A boom rides up and down a welded column of 200 mm square tube on two profile rails. Design the seat under one rail.

- Rail: size 25, 23 mm wide, 1014 mm long, with 17 M6 screws at 60 mm pitch, centred on its length. Its base must lie 32 mm from the column's face.
- At each end of the rail sits a stop, 50 mm long and 22 mm wide, with two M6 screws 14 mm apart along the rail.
- The rails are 124 mm apart. A block 70 mm wide moves up and down midway between them.

Each guide block pulls up to 1 kN off the column and pushes 2.5 kN sideways. The raw tube is neither flat nor straight enough for a rail. 40 a year.

Since the tube isn't true, the seat has to be made true after it is welded on. I use S235 flat bar, sawn to 1124 mm: the rail, both stops, and 5 mm over at each end. It is welded to the column, and the column is stress-relieved. Then the seats are milled and drilled on the whole column.

The bar is 40 mm wide. Its edge is 20 mm from the rail's middle, while the moving block begins at 27 mm, so 7 mm stays clear.

Along one side, milling leaves a shoulder 3 mm high. The rail is pushed against it, which sets it straight and takes the side force in one direction. In the other, the clamping of the screws holds it.

The M6 holes are 18 mm deep. They end 14 mm above the column's face, so no chips or coolant get into the tube.

The model, in CadQuery:

```python
"""Lift pad."""

import cadquery as cq


def row(count, pitch, middle=0):
    return [middle + (k - (count - 1) / 2) * pitch for k in range(count)]


RAILS = {"25 low": (23, 18, 60, 6, 11, 9), 25: (23, 22, 60, 6, 11, 9), 30: (28, 26, 80, 8, 14, 12)}
BLOCKS = {"25 low": (33, 7, 48, 83, 35, 9), 25: (40, 5.5, 48, 84, 35, 12), 30: (45, 6, 60, 98, 40, 12)}
SHOULDER = 3  # the milled edge that a rail is pushed against


def rail_holes(size, length):
    return row(int((length - 20) // RAILS[size][2]) + 1, RAILS[size][2])


RAIL_STOP = (50, 22, 38)
RAIL_STOP_HOLES = row(2, 14)
SMALL_BUFFER = (12, 15, 4, 8)
RUN_OUT = 20


def rail_ends(length):
    return row(2, length + RAIL_STOP[0])


def stop_holes(length):
    return [end + z for end in rail_ends(length) for z in RAIL_STOP_HOLES]


def buffered_rail(spread, stroke):
    """The length of a size 25 rail for two blocks."""
    return spread + BLOCKS[25][3] + stroke[1] - stroke[0] + 2 * (RUN_OUT + SMALL_BUFFER[1])


def make_rail_pad(high, width, rail):
    """It lies along z, with y up from its welded face. Seat and shoulder are milled after welding."""
    length = rail + 2 * RAIL_STOP[0] + 10
    edge = RAILS[25][0] / 2
    pad = (
        cq.Workplane("XY")
        .polyline([
            (-width / 2, 0),
            (width / 2, 0),
            (width / 2, high + SHOULDER),
            (edge, high + SHOULDER),
            (edge, high),
            (-width / 2, high),
        ])
        .close()
        .extrude(length / 2, both=True)
    )
    holes = (
        cq.Workplane("XZ", origin=(0, high, 0))
        .pushPoints([(0, z) for z in rail_holes(25, rail) + stop_holes(rail)])
        .circle(6 / 2)
        .extrude(min(high, 18))
    )
    return pad.cut(holes)


LIFT = (-250, 350)
LIFT_PAD = (32, 40)
LIFT_BLOCK_SPREAD = 260
LIFT_RAIL = buffered_rail(LIFT_BLOCK_SPREAD, LIFT)

result = make_rail_pad(*LIFT_PAD, LIFT_RAIL)
```
